The electronics pods of a mine robot open at the side. A thin removable plate, 1.21 mm aluminium, closes each one, and this part keeps dust and dripping water out of the joint.

- Plate and frame stand 4.5 mm apart, held by twelve round standoffs, Ø7.1.
- Standoffs, from the middle of the floor (x, y): (0, 20), (0, 220), (±117, 20), (±186, 100), (±267, 173), (±267, 220), (±134, 220).
- The frame's face is 34 mm wide. It follows the inside of a shell whose outer corners are (±142, 0), (±142, 38), (±284, 154) and (±284, 235); the skin is 2.3 mm thick. The shell is open at the top, where a flat deck lies on its edges, underside at y = 234.8.
- Water can also enter by the screw in each standoff.
- The plate must stay flat between screws up to 134 mm apart.
- It is opened for service again and again. Two a year.

The plate is thin and its screws are far apart, so the seal has to be soft. Closed-cell foam, 6.4 mm thick, is squeezed to 4.5 mm: 30 %. The standoffs set that squeeze, not the person with the screwdriver.

The band is only 8 mm wide, which keeps the force on the plate low. It runs 14 mm inside the shell's skin and the deck, all on the frame's face, with rounded corners.

At each standoff the band widens to an Ø18 eye with an Ø7.5 hole. The foam closes round the post and stops water that creeps past it. The thread inside the post is open to the pod, so thread lock on the screw has to seal it, put on fresh each time the plate is closed.

It is one closed ring without joints. Laser cutting gives that shape from sheet, and two pieces don't pay for a die.

The part in CadQuery (millimetres):

```python
"""Side gasket."""

import cadquery as cq

LID = 1.21
SKIN = 2.28
FOAM = 6.4
POD_TOP, POD_LOW = 284, 142  # half lengths at the deck and at the floor
POD_H = 236
POD_KNEE = 154
POD_STEP = 38
UNDER_DECK = POD_H - LID
FRAME_R = 10
POST_D = 7.1
GASKET_IN, GASKET_W, GASKET_EYE = 14, 8, 18  # narrow, so that the thin plate stays flat between its screws; an eye round each standoff
SIDE_SCREWS = [(0, 20), (0, 220)] + [(s * x, y) for s in (1, -1) for x, y in ((117, 20), (186, 100), (267, 173), (267, 220), (134, 220))]


def beside(points, by):
    """The open polyline that runs so far to the left of this one."""
    points = [cq.Vector(*p) for p in points]
    lefts = [cq.Vector(0, 0, 1).cross(b - a).normalized() for a, b in zip(points, points[1:])]
    moved = [p + (m + n) * (by / (1 + m.dot(n))) for p, m, n in zip(points, lefts[:1] + lefts, lefts + lefts[-1:])]
    return [(p.x, p.y) for p in moved]


def pod_line(top):
    half = [(POD_LOW, 0), (POD_LOW, POD_STEP), (POD_TOP, POD_KNEE), (POD_TOP, top)]
    return [(-x, y) for x, y in half[::-1]] + half


def pod_opening(inset):
    """The pod's outline, so far inside the shell's skin and the deck, with round corners."""
    return (
        cq.Workplane("XY")
        .polyline(beside(pod_line(UNDER_DECK - inset), SKIN + inset))
        .close()
        .extrude(FOAM)
        .edges("|Z")
        .fillet(FRAME_R)
    )


eyes = cq.Workplane("XY").pushPoints(SIDE_SCREWS).circle(GASKET_EYE / 2).extrude(FOAM)
holes = cq.Workplane("XY").pushPoints(SIDE_SCREWS).circle(POST_D / 2 + 0.2).extrude(FOAM)

result = (
    pod_opening(GASKET_IN)
    .cut(pod_opening(GASKET_IN + GASKET_W))
    .union(eyes)
    .cut(holes)
)
```
